A packing piece inside the starboard hull of a small catamaran, where the stern tapers and a cross-beam is bolted on.

- Datum: x from the hull's centre line towards the boat's middle, y aft from the forward bolt, z up from the bolts' axes.
- Two M6 bolts run along x at y = 0 and 40. They get 2 N m only, to spare the plastic hull.
- The hull's inside face curves from x = 89 at y = -13 through 86 at y = 0 and 76 at y = 40 to 71 at y = 53. No tool forms this face: the wall is 4.6 mm thick on average, and varies.
- A flat tapped bar, 55 x 15 x 6 mm, lies across the bolts with its near face at x = 66.
- The hull's rim is at z = 9, and a deck is glued over it later.
- Carrying the loaded boat puts about 150 N on this joint.
- Foam is poured round it afterwards. Ten a year.

Bolts square to the beam meet a hull wall that runs away at 10 to 20 degrees. Without a wedge the tapped bar would bear on one edge and bend the wall. The block fills that space: about 20 mm thick at the forward bolt and 10 mm at the aft one.

Its outer face copies the hull's mean inside, less 0.1 mm for adhesive at its thinnest, and its inner face is flat for the bar. It is bedded in gap-filling adhesive, which takes up the wall's scatter. It is 66 mm long, 5.5 mm past the bar at each end, and 18 mm high, with its top 1 mm under the rim so that the deck can seat. Two 6.6 mm holes pass the bolts.

At 2 N m a bolt pulls about 2/(0.2 × 0.006) = 1.7 kN. Both together press the bar on the block with 3.3 kN over 700 mm², or 4.7 MPa, which solid PA12 bears easily. The curved face and ten pieces a year make it a printed part.

The part in CadQuery (millimetres):

```python
"""Starboard bridge block. The brief's datum lies at x = 0, y = 385, z = 191 here. The port block is drawn first, and then mirrored."""

import math
import cadquery as cq

WALL = 5
BOTTOM_WALL = 4.6
GLUE = 0.1
DRAFT = math.tan(math.radians(1.1))
HULL_HALF = 110
MID_AFT = 190  # the aft end of the deck's parallel midbody
STERN_FULL = 2.5  # 2 is an ellipse
STERN_Y = 511
LAP_LOW, LAP_HIGH = 182, 200  # the deck laps over the hull bottom


def side_half(z):
    """Half the width of the hull bottom's straight side."""
    return HULL_HALF - WALL - GLUE - (LAP_HIGH - z) * DRAFT


# height, half width and tip of the stern's waterlines
BOTTOM_LINES = [(165, side_half(165), 505),
                *((z, side_half(z), STERN_Y + side_half(z) - HULL_HALF) for z in (LAP_LOW, LAP_HIGH))]
BRIDGE_BOLT_YS = (385, 425)
BRIDGE_BOLT_Z = 191
BRIDGE_BOLT_CLEAR = 6.6
BRIDGE_SEAT_Y, BRIDGE_SEAT_LONG, BRIDGE_BLOCK_X = sum(BRIDGE_BOLT_YS) / 2, 66, -66


def stern_ring(z, half, tip, inset):
    """The port quarter of a stern waterline, so far inside the hull's outer face, closed along the middle of the ship."""
    long = tip - MID_AFT
    points = []
    for degrees in range(15, 70, 3):
        c, n = math.cos(math.radians(degrees)), math.sin(math.radians(degrees))
        r = (c ** STERN_FULL + n ** STERN_FULL) ** (-1 / STERN_FULL)
        across, along = (r * c) ** (STERN_FULL - 1) / half, (r * n) ** (STERN_FULL - 1) / long
        size = math.hypot(across, along)
        points.append((-half * r * c + inset * across / size, MID_AFT + long * r * n - inset * along / size))
    return (
        cq.Workplane("XY", origin=(0, 0, z))
        .moveTo(0, points[0][1])
        .lineTo(*points[0])
        .spline(points[1:], includeCurrent=True)
        .lineTo(0, points[-1][1])
        .close()
        .val()
    )


def make_port_bridge_block():
    """A wedge inside the tapering stern, which the bridge's bolts clamp between the hull and their nut bar."""
    stern = cq.Solid.makeLoft([stern_ring(*line, BOTTOM_WALL + GLUE) for line in BOTTOM_LINES], True)
    bolts = (
        cq.Workplane("YZ", origin=(BRIDGE_BLOCK_X, 0, BRIDGE_BOLT_Z))
        .pushPoints([(y, 0) for y in BRIDGE_BOLT_YS])
        .circle(BRIDGE_BOLT_CLEAR / 2)
        .extrude(-40)
    )
    return (
        cq.Workplane("XY", origin=(BRIDGE_BLOCK_X - 45 / 2, BRIDGE_SEAT_Y, LAP_LOW - 1))
        .box(45, BRIDGE_SEAT_LONG, LAP_HIGH - LAP_LOW, centered=(True, True, False))
        .intersect(cq.Workplane(obj=stern))
        .cut(bolts)
    )


result = make_port_bridge_block().mirror("YZ")
```
